This tube stands out from a robot's hull, holds a jackshaft inside and lets a swing arm turn on its outside. All distances are from the outer face of its 19.5 mm mounting plate, which has a 60.4 mm hole.

Inside, a 42 mm coupling turns as far out as 87.5 mm. Two 25 x 52 x 15 bearings start at 180.5 and 252.5 mm, the outer one held by a circlip, and a 35 x 52 x 7 seal starts at 273.5 mm. Outside, two bearing journals of 60 mm bore are bonded on, at 36.4 to 59.6 and 258.3 to 281.5 mm. The inner one sits between two 3 mm thrust rings, held by a circlip. A chain sprocket starts at 290 mm.

On bumps the arm brings up to 25 kN across the inner journal and 3.9 kN across the outer one. Mud and water reach the outside. We need 120 a year.

One piece has to keep the shaft and the arm on the same axis, so I turn both sets of seats on one length of hollow S355 bar, which also welds well to the plate.

The bore is 45 mm, 1.5 mm clear of the coupling all round. It opens to 52 mm for both bearings and the seal; the step locates the inner bearing. Outside, a 70 mm collar, 33.4 mm long, stands between the plate and the first thrust ring and takes the arm's side thrust. The journal seats are 59.92 mm.

Between them the tube is 59 mm, so that the inner journal still slides over the paint. The tube ends at 282.5 mm, 7.5 mm short of the sprocket.

Outside the plate, the highest stress is at the collar's outer end, where the tube drops to 59.92 mm over a 45 mm bore. The inner journal's 25 kN acts 14.6 mm further out and the outer journal's 3.9 kN 236.5 mm. If both push the same way, that makes 1,290 N m / 14,400 mm³ = 89 MPa, far under the yield of 355 MPa. At the outer circlip groove, 57 mm over the same bore, only the outer journal's load counts, 205 mm further out: 800 N m / 11,100 mm³ = 72 MPa.

The model, in build123d:

```python
"""Drive tube. Z points out from the hull, and z = 0 is the tube's inner end, 9.5 mm inside the plate's outer face.

Sizes named _N are distances from the robot's centre plane, where the plate's outer face is at 197.5 mm.
"""

from build123d import *

RUN = 0.08  # taken off the 60 mm seats, as room for the journals' bond
LEAD_IN = 0.5
END_FLOAT = 0.1
B6205 = (25, 52, 15)
SHAFT_CLIP = {20: (1.2, 19, 1.3, 4, 2.6, 3.6), 30: (1.5, 28.6, 1.6, 5, 3.5, 4.2), 35: (1.5, 33, 1.6, 5.6, 3.9, 5), 60: (2, 57, 2.15, 7.4, 5.8, 7)}
BORE_CLIP = {52: (2, 55, 2.15, 6.7, 4.7, 7.6), 62: (2, 65, 2.15, 7.3, 5.5, 8.1)}
REAR_BUSH = (65, 70, 20, 80, 2)
PLATE_T = 20
MOUNT_N = 178
MOUNT_FACED = 0.5
MOUNT_T = PLATE_T - MOUNT_FACED
TUBE_D, TUBE_SEAT_D, TUBE_BORE, TUBE_N, TUBE_END_N = 70, 60, 45, 188, 480
JACK_BEARING_N = (378, 450)
INNER_PLATE_N = 236
INNER_PLATE_T = 19
THRUST_RING = (TUBE_SEAT_D + 0.2, 88, 3)


def half_section(points):
    """The face that is revolved about Z, from (radius, z) points."""
    with BuildSketch(Plane.XZ) as section:
        with BuildLine():
            Polyline(*points, close=True)
        make_face()
    return section.sketch


def stepped(steps, start=0):
    """The (radius, z) outline of a shaft from (diameter, length) steps, with a lead-in on each outer corner."""
    points, z = [], start
    for k, (d, length) in enumerate(steps):
        before, after = steps[k - 1][0] if k else 0, steps[k + 1][0] if k + 1 < len(steps) else 0
        r, end = d / 2, z + length
        first, last = (1 if k == 0 else LEAD_IN), (1 if k + 1 == len(steps) else LEAD_IN)
        points += [(r - first, z), (r, z + first)] if d > before + 1 else [(r, z)]
        points += [(r, end - last), (r - last, end)] if d > after + 1 else [(r, end)]
        z = end
    return points


def ring_section(inside, outside, z, width):
    return half_section([(inside / 2, z), (outside / 2, z), (outside / 2, z + width), (inside / 2, z + width)])


JOURNAL_L = INNER_PLATE_T + 2 * (REAR_BUSH[4] + END_FLOAT)
JOURNAL_N = (INNER_PLATE_N - REAR_BUSH[4] - END_FLOAT, TUBE_END_N - 1 - JOURNAL_L)
THRUST_N = (JOURNAL_N[0] - THRUST_RING[2], JOURNAL_N[0] + JOURNAL_L)
TUBE_STEPS = [(TUBE_SEAT_D - RUN, MOUNT_N + MOUNT_T - TUBE_N), (TUBE_D, THRUST_N[0] - MOUNT_N - MOUNT_T), (TUBE_SEAT_D - RUN, TUBE_END_N - THRUST_N[0])]
TUBE_GROOVE_Z, TUBE_SEAT_Z, TUBE_CLIP_Z = THRUST_N[1] + THRUST_RING[2] - TUBE_N, JACK_BEARING_N[0] - TUBE_N, JACK_BEARING_N[1] + B6205[2] - TUBE_N
TUBE_WAIST = [(TUBE_SEAT_D / 2, 80), (29.5, 83), (29.5, 262), (TUBE_SEAT_D / 2, 265)]  # room for the coat, over which the inner journal slides

r, seat, top = TUBE_BORE / 2, B6205[1] / 2, TUBE_END_N - TUBE_N
with BuildPart() as tube:
    revolve(half_section(stepped(TUBE_STEPS) + [(seat + LEAD_IN, top), (seat, top - LEAD_IN), (seat, TUBE_SEAT_Z), (r, TUBE_SEAT_Z), (r, 0)]), Axis.Z)
    revolve(half_section(TUBE_WAIST), Axis.Z, mode=Mode.SUBTRACT)
    revolve(ring_section(SHAFT_CLIP[60][1], TUBE_D, TUBE_GROOVE_Z, SHAFT_CLIP[60][2]), Axis.Z, mode=Mode.SUBTRACT)
    revolve(ring_section(TUBE_BORE, BORE_CLIP[52][1], TUBE_CLIP_Z, BORE_CLIP[52][2]), Axis.Z, mode=Mode.SUBTRACT)

result = tube.part
```
